Please design the plate on which customers mount their torches: the last piece of the robot's wrist, to ISO 9409-1-40-4-M6. That fixes 50 h8 outside, a 25 H7 recess, four M6 on a 40 mm circle and one 6 H7 pin hole on the same circle.

Behind it is the twist reducer's output, a 40 mm face with a 10 mm centre bore, blind and 3 mm deep, and six M4 threads on a 17 mm circle. Measured from that face, the tool's face must lie at 14 mm. A lip seal, 50 x 56 x 4, runs on the outside from 2 to 6 mm.

The reducer's peak torque is 23 N m. The tool weighs 6 kg, with its centre 100 mm beyond the face. Tools are changed often, and there is dust and spatter. 400 a year.

A seal rubs on the rim, and the M6 threads are used again and again, so aluminium is out. 42CrMo4, turned and blackened, suits both. Face, outside and recess are cut in one chucking. The back and its spigot are cut in a second, in soft jaws bored to fit the outside, so the tool sits true to the axis.

The standard and the 14 mm length fix the outside. The inside is mine. The recess is 10 mm deep, over a floor of 4 mm. The six M4 heads lie in it, 24 mm across in all, and 6 mm stays free above them for the tool's spigot. A 9.96 mm spigot behind centres the flange in the reducer.

At 4 kN each, the M4 screws hold 6 × 4,000 × 0.15 × 0.0085 = 31 N m by friction, above the peak of 23. The M6 threads are blind, with 10 mm of thread in a 12 mm hole. If they went right through, half of each would come out beyond the reducer's 40 mm face, behind the lip seal, and dust would get past the seal whenever the tool is off. Under the drill's point, 14 − 12 − 0.9 = 1.1 mm of steel stays. The pin hole is blind too, 8 mm deep.

CAD program (build123d, mm):

```python
"""Tool flange. z = 0 is the wrist's centre and the tool points toward -Z: the reducer's face is at z = -112, the tool's face at -126."""

import math
from typing import NamedTuple
from build123d import *

FLANGE = -126  # tool face, from the wrist centre
TWIST_OUTPUT = -112
WAYS = {"+X": (1, 0, 0), "-X": (-1, 0, 0), "+Y": (0, 1, 0), "-Y": (0, -1, 0), "+Z": (0, 0, 1), "-Z": (0, 0, -1)}


def point(axis, level, u=0, v=0):
    """At that level along the axis; u and v are the other two coordinates, in the order x, y, z."""
    k = "XYZ".index(axis[-1])
    return Vector(*(u, v)[:k], level, *(u, v)[k:])


def face(way, level, at=(0, 0)):
    return Plane(point(way, level, *at), x_dir=WAYS["+Y" if way[1] == "X" else "+X"], z_dir=WAYS[way])


def spots(way, level, points):
    return [face(way, level, p) for p in points]


def polar(r, angle, at=(0, 0)):
    return at[0] + r * math.cos(math.radians(angle)), at[1] + r * math.sin(math.radians(angle))


def ring(count, d, start=0, at=(0, 0)):
    return [polar(d / 2, start + 360 * k / count, at) for k in range(count)]


def corners(w, h, at=(0, 0), r=None):
    return [(at[0] + a * w / 2, at[1] + b * h / 2, *([r] if r else [])) for a, b in ((-1, -1), (1, -1), (1, 1), (-1, 1))]


def outline(points, place, inset=0.0):
    """A closed wire through (u, v) or (u, v, corner radius), moved inward by inset; place(u, v) gives the point in space."""
    flat = [Vector(p[0], p[1]) for p in points]
    hand = math.copysign(1, sum(a.cross(b).Z for a, b in zip(flat, flat[1:] + flat[:1])))
    turns = []
    for k, p in enumerate(points):
        come, go = (flat[k] - flat[k - 1]).normalized(), (flat[(k + 1) % len(flat)] - flat[k]).normalized()
        bend = math.atan2(come.cross(go).Z, come.dot(go))
        left = Vector(-(come + go).Y, (come + go).X).normalized()
        corner = flat[k] + left * (hand * inset / math.cos(bend / 2))
        r = max(p[2] - inset * hand * math.copysign(1, bend), 0.5) if len(p) > 2 and p[2] else 0
        back = r * math.tan(abs(bend) / 2)
        crown = corner + left * math.copysign(r / math.cos(bend / 2) - r, bend)
        turns.append([place(q.X, q.Y) for q in (corner - come * back, crown, corner + go * back)])
    edges = []
    for (a, b, c), (d, _, _) in zip(turns, turns[1:] + turns[:1]):
        edges += [Edge.make_three_point_arc(a, b, c)] if (a - c).length > 1e-6 else []
        edges += [Edge.make_line(c, d)] if (c - d).length > 1e-6 else []
    return Wire(edges)


def sketch(axis, level, points, inset=0.0):
    return Face(outline(points, lambda u, v: point(axis, level, u, v), inset))


def prism(axis, points, a, b):
    return Solid.extrude(sketch(axis, a, points), point(axis, b - a))


def spun(axis, profile, at=(0, 0)):
    """The profile (radius, place along the axis, corner radius) revolved about the axis."""
    half = outline(profile, lambda r, s: point(axis, s, *polar(r, 233, at)))
    return Solid.revolve(Face(half), 360, Axis(point(axis, 0, *at), WAYS["+" + axis]))


def stepped(axis, steps, bore=0, at=(0, 0)):
    """A round body from steps (diameter, from, to) that follow each other."""
    return spun(axis, list(dict.fromkeys([(bore / 2, steps[0][1]), *((d / 2, s) for d, a, b in steps for s in (a, b)), (bore / 2, steps[-1][2])])), at)


def cut(*tools):
    add(list(tools), mode=Mode.SUBTRACT)


PITCH = {3: 0.5, 4: 0.7, 5: 0.8, 6: 1.0, 8: 1.25, 10: 1.5, 12: 1.75, 16: 2.0, 20: 2.5}
CLEARANCE = {3: 3.4, 4: 4.5, 5: 5.5, 6: 6.6, 8: 9, 10: 11, 12: 13.5, 16: 18}
COUNTERBORE = {3: 6.5, 4: 8, 5: 10, 6: 11, 8: 15, 10: 18, 12: 20}
LEAD_IN, DRILL_POINT = 0.6, 0.182  # the cone of a 140 degree drill, in diameters


def peg(place, d, a, b):
    return Solid.make_cylinder(d / 2, b - a, place.offset(a))


class Seat(NamedTuple):
    """A milled face or bore: all that stands up to `rise` above `place`, in a circle or in (length, width, corner radius)."""
    name: str
    place: Plane
    size: float | tuple
    rise: float
    cored: float | tuple = 0  # the casting is open inside this
    fit: bool = False  # H7, with a lead-in at the mouth

    def tools(self):
        if isinstance(self.size, tuple):
            return [self.place * prism("Z", corners(*self.size[:2], r=self.size[2]), 0, self.rise)]
        r, lead = self.size / 2, [(self.size / 2, self.rise - LEAD_IN)] * self.fit
        return [self.place * spun("Z", [(0, 0), (r, 0), *lead, (r + LEAD_IN * self.fit, self.rise), (0, self.rise)])]


class Holes(NamedTuple):
    """Drilled holes, down from their places. thread: tapped so deep, d being the thread's size. sink: counterbore (diameter, depth)."""
    name: str
    places: list
    d: float
    depth: float
    thread: float = 0
    sink: tuple = ()
    ream: bool = False
    above: float = 0  # metal may stand so far above the places
    blind: bool = False
    point: float = DRILL_POINT

    @property
    def drill(self):
        return round(self.d - PITCH[self.d], 2) if self.thread else self.d

    def tools(self):
        steps = [(self.sink[0], -self.sink[1])] if self.sink else []
        steps += [(self.d, -min(self.thread, self.depth))] if self.thread else []
        steps += [(self.drill, -self.depth)] if self.thread < self.depth else []
        tops = [self.above, *(z for _, z in steps)]
        tool = spun("Z", [(0, self.above), *((d / 2, s) for (d, z), top in zip(steps, tops) for s in (top, z)), (0, -self.depth - self.point * self.drill)])
        return [tool.moved(p.location) for p in self.places]


class Screws(NamedTuple):
    """A screwed joint. places lie on the face that is tapped and look toward the heads; grip is what the screws clamp."""
    places: list
    size: float
    length: float
    grip: float
    kind: str = "ISO4762"
    washer: tuple = (0, 0)  # diameter and thickness of what lies under each head

    @property
    def engaged(self):
        return self.length - self.grip - self.washer[1]

    @property
    def standard(self):
        return f"{self.kind} {'' if self.kind == 'TAPPING' else 'M'}{self.size:g}x{self.length:g}"

    def seen_from(self, place):
        """The same joint in the coordinates of a piece that stands at that place."""
        return self._replace(places=[Plane(place.location.inverse() * p.location) for p in self.places])

    def tapped(self, name, through=0):
        thread = math.ceil(self.engaged + 1.5 * PITCH[self.size] + 0.3)
        if through:
            return Holes(name, self.places, self.size, through, through)
        return Holes(name, self.places, self.size, thread + math.ceil(1.5 * PITCH[self.size] + 0.4), thread)

    def clear(self, name="", sunk=0, above=0):
        """Clearance holes from the heads' side, with counterbores `sunk` deep."""
        return Holes(name, [p.offset(self.grip + sunk) for p in self.places], CLEARANCE[self.size], self.grip + sunk,
                     sink=(max(COUNTERBORE[self.size], self.washer[0] + 1), sunk) if sunk else (), above=above)

    def clear_from_behind(self, name, start=0):
        return Holes(name, [Plane(p.offset(start).origin, p.x_dir, -p.z_dir) for p in self.places], CLEARANCE[self.size], self.grip - start)

    def pegs(self, d=None, a=0, b=None):
        """Plain through holes in sheet or in a bought part."""
        return [peg(p, d or CLEARANCE[self.size], a - 0.01, (self.grip if b is None else b) + 0.01) for p in self.places]

    def sockets(self):
        """Tapped holes in a bought part."""
        return [peg(p, self.size, -self.engaged - 3, 0) for p in self.places]

    def threads(self):
        return [{"male": False, "d": self.size, "pitch": PITCH[self.size], "from": tuple(p.origin), "to": tuple(p.offset(-self.engaged - 3).origin)} for p in self.places]


def machine(cuts):
    for kind in (Seat, Holes):
        if tools := [tool for feature in cuts if isinstance(feature, kind) for tool in feature.tools()]:
            cut(*tools)


FLANGE_SCREWS = Screws(spots("-Z", TWIST_OUTPUT, ring(6, 17)), 4, 10, 4)
MOUNT_SCREWS = Screws(spots("-Z", FLANGE, ring(4, 40, 45)), 6, 20, 10, washer=(14, 2))  # ISO 9409-1-40-4-M6


class Turning(NamedTuple):
    """Steps (diameter, from, to) outside and inside, rising along the axis; every outer corner has a lead-in."""
    axis: str
    outside: list
    inside: list
    at: tuple = (0, 0)
    grooves: tuple = ()  # (floor diameter, from, to), outside

    def contour(self, inner=False):
        """(radius, place along the axis), from one end face to the other."""
        steps, way, points = self.inside if inner else self.outside, 1 if inner else -1, []
        for k, (d, a, b) in enumerate(steps):
            first, last = (d > 8 and (not 0 <= j < len(steps) or way * (steps[j][0] - d) > 2.4 * LEAD_IN) for j in (k - 1, k + 1))
            points += [(d / 2 + way * LEAD_IN, a), (d / 2, a + LEAD_IN)] if first else [(d / 2, a)]
            points += [(d / 2, b - LEAD_IN), (d / 2 + way * LEAD_IN, b)] if last else [(d / 2, b)]
        return points

    def profile(self):
        return Face(outline(self.contour() + self.contour(True)[::-1], lambda r, s: point(self.axis, s, *polar(r, 233, self.at))))


SLIP = 0.04  # comes off a pilot
TOOL_FLANGE = Turning("Z", [(50 - SLIP / 2, FLANGE, TWIST_OUTPUT), (10 - SLIP, TWIST_OUTPUT, TWIST_OUTPUT + 2.5)], [(25, FLANGE, TWIST_OUTPUT - 4), (4, TWIST_OUTPUT - 4, TWIST_OUTPUT + 2.5)])
TOOL_PIN = (20, 0)
# The tool's threads and pin hole are blind, for the flange's back lies behind the lip seal
TOOL_FLANGE_CUTS = [FLANGE_SCREWS.clear("reducer screws"), MOUNT_SCREWS.tapped("tool screws"), Holes("pin hole", [face("-Z", FLANGE, TOOL_PIN)], 6, 8, ream=True, blind=True)]
turning = TOOL_FLANGE
cuts = TOOL_FLANGE_CUTS

with BuildPart() as piece:
    revolve(turning.profile(), Axis(point(turning.axis, 0, *turning.at), WAYS["+" + turning.axis]))
    for d, a, b in turning.grooves:
        cut(stepped(turning.axis, [(2 * d, a, b)], d, turning.at))
    machine(cuts)

result = piece.part
```
